After winding, every slot of a stator holds two coil sides of different phases and is still open toward the rotor. One insulating piece per slot must part the coils and close the opening.

- The slot lies between two teeth 30° apart. Distances from the motor axis are taken along each tooth's own centreline.
- A 0.25 mm liner lies under the tooth shoes, its inner face at 28.25 mm. Its legs end 6.2 mm from the tooth's centreline.
- The coils begin at 28.8 mm and lie 0.97 mm apart in the middle of the slot.
- The lined slot bottom is 38.5 mm from the axis, in the middle of the slot.
- Wire to steel: at least 2.5 mm along any surface.
- Stack with end plates: 52.2 mm long. The piece goes in endways and is then potted.
- 36,000 a year.

One section does both jobs: a T, with two wings across the mouth and a stem between the coils. As the section is constant, pieces are sawn from a drawn profile, in glass-filled PBT that is stiff enough to push in endways.

- The wings are 0.5 mm thick and fit the 0.55 mm between liner and coils. Each is angled to lie flat along its own shoe.
- They reach to 4.25 mm from the tooth's centreline and so overlap the liner's leg by 1.95 mm. From wire to steel the way is 0.5 + 1.95 + 0.25 = 2.7 mm.
- The stem is 0.9 mm thick in the 0.97 mm gap and ends 38.3 mm from the axis, just short of the lined bottom, so the phases are parted over the slot's whole depth.
- The length is 52.2 mm, flush with both end plates.

The model, in CadQuery:

```python
"""Slot wedge."""

import math
import cadquery as cq

SHEET, SHEETS = 0.35, 132
STACK = SHEET * SHEETS
SLOTS = 12
TOOTH_W = 7
SHOE = 28
YOKE = 37.5
LINER_T = 0.25
LINER_BEND = 0.5
WEDGE_T, WEDGE_STEM = 0.5, 0.9  # its wings close the slot over the liner's edges, its stem parts the two phases
INSULATOR_T = 3
HALF_SLOT = math.tan(math.pi / SLOTS)
COIL_LONG = STACK + 2 * INSULATOR_T


def wedge_outline():
    """With the slot's middle along x: from the root of the wings, round one wing to the stem's tip, and back."""
    under, over, tip = SHOE + LINER_T, SHOE + LINER_T + WEDGE_T, TOOTH_W / 2 + LINER_T + LINER_BEND
    wing = [on_tooth(-180 / SLOTS, x, y) for x, y in ((under, under * HALF_SLOT), (under, tip), (over, tip), (over, over * HALF_SLOT - WEDGE_STEM / 2 / math.cos(math.pi / SLOTS)))]
    half = [*wing, (YOKE / math.cos(math.pi / SLOTS) - 2 * LINER_T, -WEDGE_STEM / 2)]
    return half + [(x, -y) for x, y in half[:0:-1]]


def on_tooth(angle, radius, side=0.0):
    a = math.radians(angle)
    return radius * math.cos(a) - side * math.sin(a), radius * math.sin(a) + side * math.cos(a)


wedge = cq.Workplane("XY").polyline(wedge_outline()).close().extrude(COIL_LONG)

result = wedge
```
